An encoder rides on the tail of a motor shaft, and its 95 g body must not turn, yet has to follow the shaft: about 0.1 mm of run-out in any direction across the axis, and about 0.1 mm of growth along it. What is wanted is the link between body and housing. The housing offers two M3 threads at radius 30.5 mm, at 0° and 180°, and the body two M3 threads at radius 20 mm, at 90° and 270°. Both pairs of faces lie practically in one plane. A 14 mm shaft passes through the middle, and the cover leaves 74 mm across. Any twist shows up as position error, at up to 4500 rpm. The yearly need is 20,000.

Soft across the axis and along it but stiff about it: a flat sheet with slots does that without any play. I stamp it from hard 301 strip, 0.3 mm thick, so it gives easily along the shaft.

Slots 1.2 mm wide free legs 0.9 mm wide round a stiff middle plate. The legs at the sides, beside the housing's screws, bend one way; those beside the encoder's screws bend the other. Each set has four free lengths, 12.7 mm and 16.7 mm long. With 4 × 12EI/L³ that makes about 80 and 36 N/mm, so 0.1 mm of run-out loads the encoder's bearings with 8 N at most. About the axis the same legs are pulled and pushed along their length, which is far stiffer.

The 16 mm bore clears the shaft by 1 mm all round. Pads 8.6 mm wide take the M3 heads.

The model, in CadQuery:

```python
"""Flexure. ."""

import math
import cadquery as cq

CLEAR = {2.5: 2.9, 3: 3.4, 4: 4.5, 5: 5.5}
FLEX_T = 0.3
FLEX_BORE = 16
FLEX_EAR_R = 30.5
FLEX_HOLE_R = 20
FLEX_PAD = 8.6
FLEX_SIDE, FLEX_LEG, FLEX_SLOT, FLEX_REACH = 27.2, 0.9, 1.2, (21, 17)  # the side legs' place; width of legs and slots; where the slots end along x and y


def polar(r, angle):
    return r * math.cos(math.radians(angle)), r * math.sin(math.radians(angle))


def spun(corners, angle):
    """Corners, turned about the origin."""
    c, s = polar(1, angle)
    return [(x * c - y * s, x * s + y * c, r) for x, y, r in corners]


def outline(corners):
    """The closed outline through corners (x, y, radius)."""
    points, ends = [cq.Vector(x, y) for x, y, _ in corners], []
    for k, p in enumerate(points):
        r = corners[k][2]
        a, b = (points[k - 1] - p).normalized(), (points[(k + 1) % len(points)] - p).normalized()
        half = a.getAngle(b) / 2
        ends.append((p + a * (r / math.tan(half)), p + (a + b).normalized() * (r / math.sin(half) - r), p + b * (r / math.tan(half))))
    wire = cq.Workplane("XY").moveTo(ends[-1][2].x, ends[-1][2].y)
    for start, middle, end in ends:
        wire = wire.lineTo(start.x, start.y).threePointArc((middle.x, middle.y), (end.x, end.y))
    return wire.close()


def oblong(w, h, r, x=0, y=0):
    return [(x + i * w / 2, y + j * h / 2, r) for i, j in ((1, -1), (1, 1), (-1, 1), (-1, -1))]


def flexure_corners():
    """The flexure's outline: a frame of thin legs, with two ears for the housing and two pads for the encoder."""
    x, y, w = FLEX_SIDE + FLEX_LEG / 2, FLEX_HOLE_R + FLEX_LEG / 2, FLEX_PAD / 2
    quarter = [(FLEX_EAR_R + 3.5, w, 3), (x, w, 0.8), (x, y, 2.5), (w, y, 0.8), (w, FLEX_HOLE_R + w, 3)]
    half = quarter + [(-a, b, r) for a, b, r in quarter[::-1]]
    return half + spun(half, 180)


def flexure_slots():
    """Four slots free the legs from the stiff plate between them: the side legs give along x, the others along y."""
    r, w, y = FLEX_SLOT / 2 - 0.05, FLEX_PAD / 2, FLEX_HOLE_R - FLEX_LEG / 2
    side = oblong(FLEX_SLOT, 2 * FLEX_REACH[1], r, FLEX_SIDE - (FLEX_LEG + FLEX_SLOT) / 2)
    half = [(w + FLEX_SLOT, FLEX_HOLE_R - w - FLEX_SLOT, 2.2), (w + FLEX_SLOT, y - FLEX_SLOT, 0.3), (FLEX_REACH[0], y - FLEX_SLOT, r), (FLEX_REACH[0], y, r), (w, y, 1.2), (w, FLEX_HOLE_R - w, 1)]
    hat = half + [(-a, b, c) for a, b, c in half[::-1]]
    return [spun(slot, angle) for slot in (side, hat) for angle in (0, 180)]


flexure = outline(flexure_corners()).extrude(FLEX_T)
for slot in flexure_slots():
    flexure = flexure.cut(outline(slot).extrude(FLEX_T))

flexure = (
    flexure.faces(">Z")
    .workplane(origin=(0, 0, 0))
    .hole(FLEX_BORE)
    .pushPoints([(FLEX_EAR_R, 0), (-FLEX_EAR_R, 0), (0, FLEX_HOLE_R), (0, -FLEX_HOLE_R)])
    .hole(CLEAR[3])
)

result = flexure
```
